We need the last gear of a small greased reduction that turns a chocolate pump's shaft at 133 rpm. Worst torque is 0.3 N·m.

Zero is the upper face of an E-clip on the vertical shaft. The shaft is 5.95 mm across with two flats 4.6 mm apart, which end 6.5 mm up. A bronze bush's face is at 7 mm. When the user pulls the pump screw off, the shaft must not rise more than about half a millimetre.

The driving gear has 12 acetal teeth of module 0.8, 20°, profile shift +0.3, from -3 to +5 mm. It turns at 589 rpm, 26.05 mm away. Another wheel lies below -3 mm. The case leaves a radius of 22.8 mm.

The air is warm and may be damp. 50,000 a year.

589 to 133 rpm from 12 teeth asks for 53. With a shift of -0.3 they fit the centre distance, and the gear is 43.5 mm across, about 1 mm clear of the case. The teeth are thinned by 0.08 mm for backlash.

I mould it in PA6, which runs well against acetal; two gears of one plastic would wear each other faster. The tooth load is 0.3 / 0.0212 = 14 N. Over 6 mm of width, with a form factor near 0.4, that bends the teeth at about 7 MPa.

A 2 mm web joins rim and hub, so the piece cools evenly and stays round. The hub runs from the clip to 6.5 mm, 0.5 mm short of the bush. If the shaft is pulled up, the clip lifts the hub against the bush and stops it. Two flats in the bore, 4.7 mm apart, take the torque without a key.

The model, in FreeCAD:

```python
"""Output gear.

z = 0 is the underside of the rim, 1.5 mm below the clip's upper face.
The Z_ constants are heights above the table that the machine stands on.
"""

import FreeCAD as App
import Part
from FreeCAD import Vector
from math import acos, cos, degrees, pi, radians, sin, tan

WALL = 2
DRAFT = 1
Z_BRACKET = 99
SHAFT_D = 6
SHAFT_FLAT = 2.3
Z_SHAFT = 88.5
BUSH_FLANGE = 1.5
MODULE = 0.8
LARGE = 53
SHIFT = 0.3
THINNING = 0.08
Z_OUTPUT = 89
OUTPUT_W = 6
Z_GEAR_CLIP = 90.5


def peg(d, height, draft=DRAFT):
    """A drafted boss or core pin from z = 0 to height, d across at its tip."""
    base = d / 2 + abs(height) * tan(radians(draft))
    return Part.makeCone(base, d / 2, abs(height), Vector(0, 0, 0), Vector(0, 0, height))


Z_HUB_TOP = Z_BRACKET - BUSH_FLANGE - 0.5
FLAT_L = Z_HUB_TOP - Z_SHAFT


def teeth(count, turn):
    """Involute teeth of 20 degrees, one of them at the angle turn."""
    shift, pitch, alpha = -SHIFT, MODULE * count / 2, radians(20)
    base, root, tip = pitch * cos(alpha), pitch + MODULE * (shift - 1.25), pitch + MODULE * (shift + 1)

    def involute(a):
        return tan(a) - a

    def half(r):
        thickness = MODULE * (pi / 2 + 2 * shift * tan(alpha)) - THINNING
        return degrees(thickness / (2 * pitch) + involute(alpha) - involute(acos(base / r)))

    def at(r, angle):
        return Vector(r * cos(radians(angle)), r * sin(radians(angle)), 0)

    def flank(points):
        curve = Part.BSplineCurve()
        curve.interpolate(points)
        return curve.toShape()

    step = 360 / count
    radii = [root + (tip - root) * k / 4 for k in range(5)]
    outline = []
    for k in range(count):
        a = turn + k * step
        rising = [at(r, a - half(r)) for r in radii]
        falling = [at(r, a + half(r)) for r in reversed(radii)]
        outline += [
            flank(rising),
            Part.Arc(rising[-1], at(tip, a), falling[0]).toShape(),
            flank(falling),
            Part.Arc(falling[-1], at(root, a + step / 2), at(root, a + step - half(root))).toShape(),
        ]
    return Part.Face(Part.Wire(outline))


def wheel(width, turn):
    """A toothed rim under a web."""
    rim = teeth(LARGE, turn + 180 / LARGE).extrude(Vector(0, 0, width))
    return rim.cut(peg(MODULE * LARGE - 6.5, width - WALL, 3))


bore = Part.makeCylinder(SHAFT_D / 2 + 0.04, FLAT_L).common(
    Part.makeBox(
        2 * (SHAFT_FLAT + 0.05), 2 * SHAFT_D, FLAT_L,
        Vector(-(SHAFT_FLAT + 0.05), -SHAFT_D, 0),
    )
)

web = Vector(0, 0, OUTPUT_W - WALL)
gear = (
    wheel(OUTPUT_W, 90)
    .fuse(peg(10, Z_GEAR_CLIP - Z_OUTPUT - OUTPUT_W + WALL).translated(web))
    .fuse(peg(10, Z_HUB_TOP - Z_OUTPUT - OUTPUT_W + WALL).translated(web))
    .cut(bore)
    .removeSplitter()
)

result = gear
Part.show(result)
```
